- Lets a child trim a toy submarine that pulls to one side: turned by hand, it must stay where it is set.
- Datum: the upright swing axis, x aft; z = 0 on the hull's axis.
- ABS lug with a 3.2 mm bore, from z = -3.7 down to -9.9.
- On top of the lug: an O-ring 3 x 1, then a 0.5 mm washer with a slot of 3.15 x 2.15, held by a 1.4 x 4 tapping screw.
- Range 40 degrees each way. Stop faces at y = ±2.9 run forward from x = -1.5, between z = -8.9 and -10.9.
- Tubes on both sides hang down to z = -10.65; the boat stands on z = -20.3.
- Load: a fingertip's 20 N on the middle of the blade, also at the stops.
- Always wet, in pool water. 100,000 a year.

Friction has to hold the setting, so the washer sits on a shoulder of the stock and squeezes the O-ring. That draws the collar up by 0.1 mm against the lug and leaves the ring 0.88 mm of height. A tenon, 2 mm wide, keys the washer, so turning the rudder can't loosen the screw.

Acetal is tough, slides well on ABS and takes a tapping screw. The blade is 11.7 x 8.5 mm, 2 mm thick in front and 1 mm behind. Drawn up, it passes about 0.25 mm under the tubes and ends 0.9 mm above the ground.

At the lug, 20 N on the blade's middle bends the 3 mm stock with 20 x 5.35 = 107 N mm, or 40 MPa, which acetal bears. A finger on the collar lies flat on a stop at full swing. From the collar a tapered spine runs aft into the blade, so the push reaches the finger without twisting a thin root.

The mould parts in the blade's plane; a slide forms the pilot hole.

CAD program (build123d, mm):

```python
"""Rudder. About its own axis. An O-ring on top draws the collar against the lug and holds the setting; a flank of the finger lies on a stop at full swing."""

import math
from build123d import *

SIDES = (-1, 1)  # port, starboard
SHAFT_EDGE = 0.1
ON_END = (Align.CENTER, Align.CENTER, Align.MIN)
HANGING = (Align.CENTER, Align.CENTER, Align.MAX)
RUDDER_SCREW = (1.4, 4, 2.7, 1.15)
TIP_ROOM = 0.5
RUDDER_PILOT_D = 1.1
LUG_TOP = -3.7
LUG_BOTTOM = -9.9
STOP_Y = 2.9
RUDDER_FRONT = -1.7
RUDDER_BACK = 10
RUDDER_TOP = -11
RUDDER_BOTTOM = -19.5
RUDDER_T, RUDDER_EDGE, RUDDER_SWING = 2, 1, 40
STOCK_D = 3
COLLAR_R = 2.4
COLLAR_TOP = LUG_BOTTOM - 0.1
COLLAR_H = 1.3
SPINE_END, SPINE_END_R, SPINE_H = 7.5, 0.8, 2.4  # the collar runs on aft along the blade's top, and down into its sides
FINGER_FLANK = (1.6, 3)  # from, to: ahead of the stock, where the finger lies on its stop
FRICTION_GAP = 0.78
TENON_W = 2
TENON_H = 0.4
WASHER_Z = LUG_TOP + FRICTION_GAP
STOCK_TOP = WASHER_Z + TENON_H


def level(z, x=0, y=0):
    return Plane(origin=(x, y, z))


def mirrored(half):
    """A whole outline from its starboard half."""
    return [*half, *((x, -y) for x, y in reversed(half) if y)]


def teardrop(front, back):
    """A section with straight flanks between a large circle and a small one aft of it, each (x, radius)."""
    lean = (front[1] - back[1]) / (back[0] - front[0])
    a, b = ((x + r * lean, r * math.sqrt(1 - lean**2)) for x, r in (front, back))
    with BuildSketch() as section:
        with BuildLine():
            ThreePointArc((a[0], -a[1]), (front[0] - front[1], 0), a)
            Line(a, b)
            ThreePointArc(b, (back[0] + back[1], 0), (b[0], -b[1]))
            Line((b[0], -b[1]), (a[0], -a[1]))
        make_face()
    return section.sketch


def rudder_spine():
    """Carries the blade's trailing half into the collar; it lies under the tubes that it swings past."""
    root = teardrop((0, COLLAR_R - 0.05), (SPINE_END, SPINE_END_R))
    tip = teardrop((RUDDER_FRONT + RUDDER_T / 2, RUDDER_T / 2 - 0.05), (SPINE_END, RUDDER_EDGE / 2))
    with BuildPart() as spine:
        extrude(Pos(0, 0, RUDDER_TOP) * root, amount=COLLAR_TOP - COLLAR_H - RUDDER_TOP, dir=(0, 0, 1))
        loft([Pos(0, 0, COLLAR_TOP - COLLAR_H) * root, Pos(0, 0, RUDDER_TOP - SPINE_H) * tip], ruled=True)
    return spine.part


r, swing, reach = STOCK_D / 2, math.radians(RUDDER_SWING), STOP_Y - 0.02
flank = [(-s * math.cos(swing) - reach * math.sin(swing), reach * math.cos(swing) - s * math.sin(swing)) for s in FINGER_FLANK]
nose, edge = (RUDDER_FRONT + RUDDER_T / 2, RUDDER_T / 2), (RUDDER_BACK - RUDDER_EDGE / 2, RUDDER_EDGE / 2)
with BuildPart() as rudder:
    with BuildSketch(level(RUDDER_TOP)):
        for x, half in (nose, edge):
            with Locations((x, 0)):
                Circle(half)
        Polygon(*mirrored([nose, edge]), align=None)
    extrude(amount=RUDDER_BOTTOM - RUDDER_TOP)
    add(rudder_spine())
    with BuildSketch(level(COLLAR_TOP)):
        Circle(COLLAR_R)
        Polygon(*mirrored([*flank[::-1], (-COLLAR_R / 2, 0.85 * COLLAR_R)]), align=None)
    extrude(amount=-COLLAR_H)
    with BuildSketch(Plane.XZ):
        Polygon((0, COLLAR_TOP), (r, COLLAR_TOP), (r, STOCK_TOP - SHAFT_EDGE), (r - SHAFT_EDGE, STOCK_TOP), (0, STOCK_TOP), align=None)
    revolve(axis=Axis.Z)
    with Locations(*((0, side * (TENON_W / 2 + r), WASHER_Z) for side in SIDES)):
        Box(STOCK_D, STOCK_D, TENON_H, align=ON_END, mode=Mode.SUBTRACT)
    with Locations((0, 0, STOCK_TOP)):
        Cylinder(RUDDER_PILOT_D / 2, RUDDER_SCREW[1] + TIP_ROOM, align=HANGING, mode=Mode.SUBTRACT)

result = rudder.part
```
